On a show rover's left flank hangs a black pod. Its front half also holds an emergency stop that a bystander hits from above. Two a year, indoors.

Datum: x forward from the chassis middle, z from the floor, depth outward from the side panel.

- The rear half of the pod begins at x 0. A leg strut stands at x 317.
- The panel's lower edge is at z 640. Tapping screws, 3.5 mm, come through it at (40, 700), (250, 700) and (145, 775), and a cable at (110, 730).
- A white face piece lies on the outside at depth 188.5, with tapping screws at (144, 692) and (144, 764).
- Stop button: axis at x 205, depth 124.5; 22.3 mm hole; 40 mm head standing 39 mm high; contacts 47 mm long; nut from below.
- The button must not stick out, yet a palm must find it.
- Load: a 100 N slap.

The button has to be sunk and still easy to hit. I set it in a conical dish in the pod's top, 110 mm wide at the rim, 50 at the floor and 40 deep. The 39 mm head ends 1 mm below the top, and the slope leads a palm to it.

The pod is a hollow box with 2.5 mm walls, 288 mm long and 201 high, open toward the rear half. Its lower front corner is cut off at a slant. Printed PA12 makes the dish, the walls and five screw bosses in one piece.

The back wall has an opening of 174 × 106 mm. The cable comes in there, and a hand reaches the button's nut and contacts before the pod goes on the panel. The cable's plug lies behind the panel.

A 100 N slap, 124.5 mm out, makes 12.5 N m. Over the 75 mm between the screw rows that pulls the top screw with at most 170 N.

The part in CadQuery (millimetres):

```python
"""Left front pod half. In the result x runs rearward from the chassis middle, so the brief's x 205 is -205 here; y is the height from the floor, and z the depth outward from the side panel."""

import cadquery as cq

WALL = 2.5
SEAM = 0.4
TAPPING_PILOT = 2.7
TAPPING_BOSS = 9
FRAME_X = 450
FRAME_LOW = 640
SHEET = 1.5
SIDE_X = FRAME_X + SHEET
CONTROL_HOLE = 22.3
POD_LONG, POD_LOW, POD_HIGH, POD_OUT = 288, 595, 796, 640
POD_SCREWS = [(40, 700), (250, 700), (145, 775)]
# a dish for the stop button on each flank
STOP_X, STOP_Y, STOP_RIM, STOP_FLOOR, STOP_DEEP = 576, -205, 110, 50, 40
POD_FACE_Z = 728
POD_FACE_SCREWS = [(144, 36), (144, -36)]


def block(xs, ys, zs):
    size = [b - a for a, b in (xs, ys, zs)]
    return cq.Workplane("XY", origin=(xs[0], ys[0], zs[0])).box(*size, centered=False)


def screw_bosses(body, points, low, high):
    """Bosses behind a face, with pilot holes for tapping screws."""
    plane = cq.Workplane("XY", origin=(0, 0, low)).pushPoints(points)
    bosses = plane.circle(TAPPING_BOSS / 2).extrude(high - low)
    pilots = plane.circle(TAPPING_PILOT / 2).extrude(high - low)
    return body.union(bosses).cut(pilots)


def make_right_hand_pod_half():
    deep = POD_OUT - SIDE_X
    side = [
        (-20, POD_LOW),
        (POD_LONG - 48, POD_LOW),
        (POD_LONG, POD_LOW + 55),
        (POD_LONG, POD_HIGH),
        (-20, POD_HIGH),
    ]
    pod = cq.Workplane("XY").polyline(side).close().extrude(deep).faces(">Z").edges().chamfer(4)
    room = (
        cq.Workplane("XY", origin=(0, 0, WALL))
        .polyline(side)
        .close()
        .offset2D(-WALL, "intersection")
        .extrude(deep - 2 * WALL)
        .faces(">Z")
        .edges()
        .chamfer(4 - 0.6 * WALL)
    )
    opening = block((58, 232), (FRAME_LOW + 12, 758), (0, WALL)).edges("|Z").fillet(20)
    pod = pod.cut(room).cut(block((-20, SEAM / 2), (POD_LOW, POD_HIGH), (0, deep))).cut(opening)
    pod = screw_bosses(pod, POD_SCREWS, 0, 12)
    return screw_bosses(pod, [(x, POD_FACE_Z + y) for x, y in POD_FACE_SCREWS], deep - 12, deep)


def make_right_front_pod_half():
    """With a dish in its top, in which a palm finds the stop button."""
    up = cq.Vector(0, 1, 0)
    floor = cq.Vector(-STOP_Y, POD_HIGH - STOP_DEEP, STOP_X - SIDE_X)
    under = floor - up * WALL
    dish = cq.Solid.makeCone(
        STOP_FLOOR / 2 + WALL / 2, STOP_RIM / 2 + WALL, STOP_DEEP + WALL / 2, under, up
    )
    hollow = cq.Solid.makeCone(STOP_FLOOR / 2, STOP_RIM / 2, STOP_DEEP, floor, up)
    button_hole = cq.Solid.makeCylinder(CONTROL_HOLE / 2, WALL, under, up)
    return (
        make_right_hand_pod_half()
        .union(cq.Workplane(obj=dish))
        .cut(cq.Workplane(obj=hollow))
        .cut(cq.Workplane(obj=button_hole))
    )


result = make_right_front_pod_half().mirror("YZ")
```
